- Lower of two sliding plates that keep slurry out of a tray opening while a table travels 170 mm through it.
- Datum, mm, everything at its front end: x from the middle, y from the rear wall, z from the bench.
- A lever moves the plate 58 back by a 4 mm pin pressed in at x −154.2, y 265.
- It slides on a level curb, z 282.5, 3 wide, round the opening x ±84, y 172–436, and must cover that curb at both ends of travel.
- Table supports pass through: x ±66, y 344–418.
- The upper plate, 0.35 kg, has its underside at z 285.5 and glides on a 1.5 mm strip laid on this plate. Its 4 mm pin passes down at x −105.4, y 294, and moves 116.
- Side grooves: bottoms at x ±198.5.
- Tray rims: y 108.5 and 510.
- Grit, oil, pH 10 slurry. 30 a year.

Height is the tight dimension. Between the curb at 282.5 and the upper plate at 285.5 lie 3 mm, and the glide strip takes half, so the plate is 1.5 mm sheet. I laser cut it flat from 304 stainless steel, since it slides on the curb among grit and slurry of pH 10. Hard-anodised 5052 would weigh 0.40 kg instead of 1.17, but its oxide dissolves above about pH 9.

Relative to the plate the table moves 170 − 58 = 112 mm. With 74 mm of support and 2 mm clear at each end, the window is 190 mm long. It is 168 mm wide, like the opening below.

The plate is 330 mm long. It reaches from y 168 to 498 in front and from 110 to 440 at the back, so the curb, y 169 to 439, is always covered. At the back it stops just over 1 mm short of the tray's rim.

At 396.5 mm wide it has 0.25 mm of play in each groove. The upper plate's pin moves 58 mm relative to this one, so its slot is 64 × 6 mm. The hole for the plate's own pin is reamed to 4 mm. Once pressed in, the pin is welded from above and the weld dressed flush, since an ordinary clinch pin does not bite in stainless sheet.

The model, in OpenSCAD:

```openscad
// Lower shutter. The origin is the middle of its window, on the underside: x 0, y 325, z 282.5 from the brief's datum.

$fn = 96;

POST_X = 211;
XY_TRAVEL = 170;
PLATE_T = 12;
TABLE_Y = 381;
CHEEK_X = 54;
SHUTTER_W = 396.5;
SHUTTER_T = 1.5;
SHUTTER_LAND = 62;  // beyond each end of its window
SHUTTER_TRAVEL = [58, 116];  // the lower and the upper one
WINDOW_HALF = 84;
WAIST = 37;
WAIST_ROOM = 2;
RING_ROOM = 16;  // the tray's opening reaches this much further in front, and so does the plate, but not its window
LEVER_PIN = 4;
PIN_WAY = 6;
RUNNER = 12;
FRAME_PITCH = 60;
eps = 0.01;

WINDOW_L = 2 * (WAIST + WAIST_ROOM) + XY_TRAVEL - SHUTTER_TRAVEL[0];
SHUTTER_Y = TABLE_Y + WAIST + WAIST_ROOM - WINDOW_L / 2;  // middle of the window
LEVER_EYE = [-CHEEK_X - PLATE_T / 2, TABLE_Y - FRAME_PITCH];
FULCRUM = [RUNNER - 4 - POST_X, TABLE_Y - XY_TRAVEL / 2 - FRAME_PITCH];
LEVER_ARM = FULCRUM - LEVER_EYE;

// Both shutters' pins, seen from the middle of the window
SHUTTER_PINS = [for (travel = SHUTTER_TRAVEL)
    FULCRUM - LEVER_ARM * travel / XY_TRAVEL - [0, SHUTTER_Y]];


module rounded_rectangle(width, length, r) {
    offset(r = r)
        square([width - 2 * r, length - 2 * r], center = true);
}


// Slot in which a shutter's pin runs back from its place.
module pin_way(pin, length) {
    translate(pin - [0, length / 2])
        rounded_rectangle(PIN_WAY, length + PIN_WAY, min(6, PIN_WAY / 3));
}


// A sliding plate of the Y way cover; it rides on the curb under its window, and the tracks guide its edges.
module shutter() {
    difference() {
        linear_extrude(SHUTTER_T)
            difference() {
                translate([0, RING_ROOM / 2])
                    rounded_rectangle(SHUTTER_W, WINDOW_L + 2 * SHUTTER_LAND + RING_ROOM, 3);
                rounded_rectangle(2 * WINDOW_HALF, WINDOW_L, 6);
            }
        translate([SHUTTER_PINS[0].x, SHUTTER_PINS[0].y, -eps])
            cylinder(d = LEVER_PIN, h = SHUTTER_T + 2 * eps);
    }
}


difference() {
    shutter();
    translate([0, 0, -eps])
        linear_extrude(SHUTTER_T + 2 * eps)
            pin_way(SHUTTER_PINS[1], SHUTTER_TRAVEL[1] - SHUTTER_TRAVEL[0]);
}
```
